- Backs up and holds the foam bumper of a 3 kg car that may hit a wall at 1 m/s.
- Datum: middle of the chassis plate's front edge, on its top face; x across, y forward, z up, in mm.
- Chassis: countersunk 3 x 10 thread-forming screws come up through the 3 mm plate at x -14, 0 and 14, y -8.
- Foam: z 4 to 20, 148 wide, its front at y 58. It has 12 mm holes at x ±30, y 13, and a flat rear face 44 wide at y 4.
- A clamp bar 2.5 mm thick lies on the foam at z 20, with 2.9 x 9.5 thread-forming screws on the same two holes.
- A flat wall must be able to crush the foam by 30 before it meets anything hard, so stay behind y 28. A gear case begins at y -17.
- Peak push: 90 N rearward, centred at z 12.
- Yearly need: 80.

The foam needs a floor, a wall to be crushed against and two posts through it. One PA12 print gives all three.

The base is 4 mm thick, which puts the foam at its height. It ends at y 24, so a flat wall has 34 mm of foam to crush. That holds for a low wall. One more than 172 mm high bends in the shell's thin nose after 14 mm and strikes the tracking camera, whose front is at y 31, after 27 mm: 3 short of the 30 needed. The camera's bracket must be made 7 mm shorter, which brings the camera's front back to y 24 too. A wall 4 mm thick and 44 wide stands behind the foam's flat face, up to z 20. The 12 mm posts locate the foam and take the clamp's screws in 2.3 mm pilots.

The push acts 12 mm above the chassis and tips the part about its rear edge, 5 mm behind the screws: 90 x 12/5/3 = 72 N on each screw. Three buttresses, 7 mm wide, run from the top of the wall down to the screws. They carry that load straight into the wall and give each screw 7 mm of thread.

The part in build123d (millimetres):

```python
"""Bumper plate, drawn where it sits in the car: origin on the floor midway between the axles, y to the rear, z up.

The brief's datum lies here at (0, -174, 14), and its y runs the other way.
"""

from build123d import *

PILOT = 2.3
PLATE_Z = 11
PLATE_T = 3
FLOOR = PLATE_Z + PLATE_T
FOAM_Z, FOAM_H = 18, 16
BUMPER_BACK = (-178, 22, 4)  # the wall that the foam is crushed against: face, half width, thickness
BUMPER_PLATE = [(38, -198, 12), (54, -184, 4), (26, -176, 5), (20, -161, 4)]  # it leaves the foam 34 to crush
BUMPER_SCREWS = [(x, -166) for x in (-14, 0, 14)]
BUMPER_POSTS = [(side * 30, -187) for side in (-1, 1)]
BUMPER_POST_D = 12
ON_BASE = (Align.CENTER, Align.CENTER, Align.MIN)
CUT = Mode.SUBTRACT
X, Y, Z = Vector(1, 0, 0), Vector(0, 1, 0), Vector(0, 0, 1)


def outline(corners):
    """A face through corners (u, v) or (u, v, radius)."""
    with BuildSketch(mode=Mode.PRIVATE) as sketch:
        area = sum(a[0] * b[1] - b[0] * a[1] for a, b in zip(corners, [*corners[1:], corners[0]]))
        Polygon(*[c[:2] for c in (corners if area > 0 else corners[::-1])], align=None)
        for u, v, radius in (c for c in corners if len(c) > 2 and c[2]):
            fillet(sketch.vertices().sort_by_distance((u, v, 0))[0], radius)
    return sketch.sketch


def mirrored(half):
    """The whole of an outline that is symmetric about u = 0."""
    return [*half, *[(-c[0], *c[1:]) for c in half[::-1] if c[0]]]


def prism(profile, axis, start, end, mode=Mode.ADD):
    """Extrudes a profile along "x" (drawn in y, z), "y" (in x, z) or "z" (in x, y)."""
    plane, way = {"x": (Plane.YZ.offset(start), X), "y": (Plane.XZ.offset(-start), Y), "z": (Plane.XY.offset(start), Z)}[axis]
    face = outline(profile) if isinstance(profile, list) else profile
    return extrude(plane * face, end - start, dir=way, mode=mode)


def rod(d, start, end, mode=Mode.ADD):
    """A cylinder between two points."""
    start, end = Vector(start), Vector(end)
    with Locations(Plane(start, z_dir=end - start)):
        Cylinder(d / 2, (end - start).length, align=ON_BASE, mode=mode)


def block(xs, ys, zs, radius=0, mode=Mode.ADD):
    """A box between limits, with its upright edges rounded."""
    prism([(x, y, radius) for x, y in ((xs[0], ys[0]), (xs[1], ys[0]), (xs[1], ys[1]), (xs[0], ys[1]))], "z", *zs, mode)


(face, half, wall), top = BUMPER_BACK, FOAM_Z + FOAM_H
with BuildPart() as plate:
    prism(mirrored(BUMPER_PLATE), "z", FLOOR, FOAM_Z)
    block((-half, half), (face, face + wall), (FLOOR, top), 1)
    for x, y in BUMPER_SCREWS:  # buttresses, which take the screws
        prism([(face + wall, FLOOR), (y + 4, FLOOR), (y + 4, FLOOR + 8), (face + wall, top)], "x", x - 3.5, x + 3.5)
        rod(PILOT, (x, y, FLOOR), (x, y, FLOOR + 8), CUT)
    for x, y in BUMPER_POSTS:
        rod(BUMPER_POST_D, (x, y, FLOOR), (x, y, top))
        rod(PILOT, (x, y, FLOOR), (x, y, top), CUT)

result = plate.part
```
